Eight corners hold together the frame of a bench cabinet. At each one, a post and a crossbar of the front or rear frame meet a side bar that runs front to back. All bars are 35 mm square. Positions count from the cabinet's outer faces.

- Post and crossbar are hollow from 4 to 26.5 mm behind the end face and from 1.5 to 26.5 mm inside their own outer face. Each has a countersunk hole in its end face for a 3.5 mm screw, 14 mm from its outer face and 45 mm from the frame's end. Their ends may be sawn up to 1° off square.
- The side bar starts 35 mm behind the end face. It is hollow from 1.5 to 26.5 mm from both outer faces, has a 2.8 mm screw port at 29.5 mm from both, and its outer edge is rounded to 15 mm.
- Four places are left-handed and four right-handed.
- Lifting the 11.5 kg cabinet by its top pulls each post joint with 28 N.
- No welding or dressing by hand.
- 16,000 a year.

At 16,000 a year with no hand finishing, an ABS injection moulding is the natural choice. The part is symmetrical about its diagonal, so one tool fills left- and right-handed places.

Two spigots enter the post and crossbar by 20 mm with at least 0.15 mm play on every side but the end wall's, where the screw draws them tight. They are open troughs, each with a 7.5 mm boss and a 2.8 mm pilot for the screw. A cross of ribs enters the side bar by 12 mm and stops it turning. A long screw through the inner corner pulls that bar tight.

All hollows, pilots and the long screw's hole run front to back, so the mould opens without slides. That calls for draft: at 0.6° the body shrinks from 35.4 mm square at the end face to about 34.7 mm at the side bar. The post and crossbar are sawn to the same angle and sit flat.

The body is cored to a skin of about 2.5 mm, since a solid 35 mm block would cool slowly and sink.

CAD program (CadQuery, mm):

```python
"""Body corner."""

from math import radians, tan
import cadquery as cq

FRAME = 35
EDGE_R = 15
WALL = 1.5
SCREW_WALL = 4
GROOVE_DEEP = 7
PORT_AT = 29.5
PILOT = 2.8
SUNK = 8.4
CELL = FRAME - GROOVE_DEEP - WALL
SKIN = 2.5
DRAFT = 0.6
PLAY = 0.15
CORNER_W = FRAME + 0.4  # at the parting; the draft brings it down to FRAME
SPIGOT_L, SPIGOT_SCREW, SPIGOT_BOSS, CROSS_L, CROSS_AT, CROSS_T = 20, (10, 14), 14, 12, 19, 2.2


def peg(d, x, y, root, tip):
    """A drafted round peg along z, of diameter d at its root."""
    height = abs(tip - root)
    return cq.Solid.makeCone(
        d / 2,
        d / 2 - height * tan(radians(DRAFT)),
        height,
        cq.Vector(x, y, root),
        cq.Vector(0, 0, 1 if tip > root else -1),
    )


def spigots(side, top):
    """A corner's two open troughs with screw bosses, which enter the extrusions"""
    x0, y0, y1, tip = FRAME - 1, WALL + PLAY, side - PLAY, FRAME + SPIGOT_L
    x, y = FRAME + SPIGOT_SCREW[0], SPIGOT_SCREW[1]
    floor = (
        cq.Workplane("XY")
        .box(tip - 1 - x0, y1 - y0 - 2, SKIN, centered=False)
        .translate((x0, y0 + 1, SCREW_WALL))
    )
    return (
        cq.Workplane("XY", origin=(0, 0, SCREW_WALL))
        .polyline(
            [
                (x0, y0),
                (tip, y0),
                (tip, y1),
                (x0, y1),
                (x0, y1 - SKIN),
                (tip - SKIN, y1 - SKIN),
                (tip - SKIN, y0 + SKIN),
                (x0, y0 + SKIN),
            ]
        )
        .close()
        .extrude(top - SCREW_WALL, taper=DRAFT)
        .union(floor)
        .union(cq.Workplane(obj=peg(7.5, x, y, SCREW_WALL, SPIGOT_BOSS)))
        .cut(cq.Workplane(obj=peg(PILOT, x, y, SCREW_WALL, SPIGOT_BOSS)))
        .mirror((1, -1, 0), (0, 0, 0), union=True)
    )


boss, rim, deep = 2 * PORT_AT - FRAME + 1, CORNER_W - SKIN, FRAME - SKIN

body = (
    cq.Workplane("XY")
    .moveTo(EDGE_R, 0)
    .lineTo(CORNER_W, 0)
    .lineTo(CORNER_W, CORNER_W)
    .lineTo(0, CORNER_W)
    .lineTo(0, EDGE_R)
    .tangentArcPoint((EDGE_R, 0), relative=False)
    .close()
    .extrude(FRAME, taper=DRAFT)
)

# the hollow, around the boss of the port screw
hollow = (
    cq.Workplane("YX", origin=(0, 0, FRAME))
    .moveTo(EDGE_R, SKIN)
    .lineTo(rim, SKIN)
    .lineTo(rim, boss)
    .lineTo(PORT_AT, boss)
    .tangentArcPoint((boss, PORT_AT), relative=False)
    .lineTo(boss, rim)
    .lineTo(SKIN, rim)
    .lineTo(SKIN, EDGE_R)
    .tangentArcPoint((EDGE_R, SKIN), relative=False)
    .close()
    .extrude(deep, taper=DRAFT)
)

# a cross of ribs enters the side rail
a0, a1 = WALL - 0.3, CELL + 0.3
b0, b1 = CROSS_AT - CROSS_T / 2, CROSS_AT + CROSS_T / 2
cross = (
    cq.Workplane("XY", origin=(0, 0, SKIN))
    .polyline(
        [
            (b0, a0),
            (b1, a0),
            (b1, b0),
            (a1, b0),
            (a1, b1),
            (b1, b1),
            (b1, a1),
            (b0, a1),
            (b0, b1),
            (a0, b1),
            (a0, b0),
            (b0, b0),
        ]
    )
    .close()
    .extrude(deep + CROSS_L, taper=DRAFT)
)

body = body.cut(hollow).union(cross).union(spigots(CELL, CELL - PLAY))

# the port screw's hole, drafted from both ends, and its countersink
for z in (0, FRAME):
    body = body.cut(cq.Workplane(obj=peg(4.8, PORT_AT, PORT_AT, z, FRAME / 2)))
countersink = cq.Solid.makeCone(SUNK / 2, 0, SUNK / 2, cq.Vector(PORT_AT, PORT_AT, 0))
body = body.cut(cq.Workplane(obj=countersink))

result = body
```
